A vacuum pump's rotor floats on repelling ring magnets. Their lift changes by 160 N for each millimetre of height, and machining tolerances add up differently in every pump. I want a piece that corrects the height of the fixed magnets at assembly.

It lies on a stationary hub with a flat pad 50 mm across and a 32 mm bore. The magnets' carrier has a 50 mm head above and a 31.97 mm spigot in that bore. Four M4 screws on a 40 mm circle go through head and piece into the hub. With all parts at nominal size, the head should stand 0.5 mm above the pad.

Electromagnets make up any error in lift; of their steady 31 N, temperature already claims 20 N. The piece carries up to 65 N from the magnets and the screws' clamping, in high vacuum, with bakes at 80 °C. We need 400 a year.

The height has to be adjustable, but a thread or wedge would be one more thing to move. A flat washer, picked by thickness, stays where the screws clamp it.

I grade the thickness in steps of 0.05 mm, with 0.5 mm as the nominal piece. The nearest step is then at most 0.025 mm out, and the strip it is cut from may be 0.02 mm off its own thickness. Together that is 0.045 × 160 = 7 N. With the 20 N for temperature that makes 27 N, inside the 31 N available.

The shape is laser cut from 304 precision strip, ordered to ±0.02 mm, whose rolled faces are already flat and parallel. Both faces are deburred after cutting, since a burr would lift the head. It does not rust and cleans well for vacuum.

The outside is 50 mm, so the pad supports the head out to its rim. The bore is 32.5 mm and stays clear of the spigot, which does the centring. Four 4.5 mm holes pass the screws and leave 1.5 mm of metal towards the bore.

The model, in FreeCAD:

```python
"""Shim."""

import math

import FreeCAD as App
import Part
from FreeCAD import Vector

EDGE = 0.5
SPIDER_BORE = 32
SHIM_T = 0.5  # with the rotor 0 to 80 K warmer than the casing, temperature then claims 20 N of the electromagnets at most
CARRIER_D = 50
CARRIER_CIRCLE = 40
CLEAR = {3: 3.4, 4: 4.5, 5: 5.3, 6: 6.6, 8: 9}  # clearance holes for screws


def band(outside, bore, low, high):
    """A plain ring."""
    base = Vector(0, 0, low)
    ring = Part.makeCylinder(outside / 2, high - low, base)
    return ring.cut(Part.makeCylinder(bore / 2, high - low, base))


def square(circle):
    """Four screws on a circle, between the axes."""
    angles = [math.radians(a) for a in (45, 135, 225, 315)]
    return [Vector(circle / 2 * math.cos(a), circle / 2 * math.sin(a), 0) for a in angles]


shim = band(CARRIER_D, SPIDER_BORE + EDGE, 0, SHIM_T)
for point in square(CARRIER_CIRCLE):
    shim = shim.cut(Part.makeCylinder(CLEAR[4] / 2, SHIM_T, point))

result = shim
Part.show(result)
```
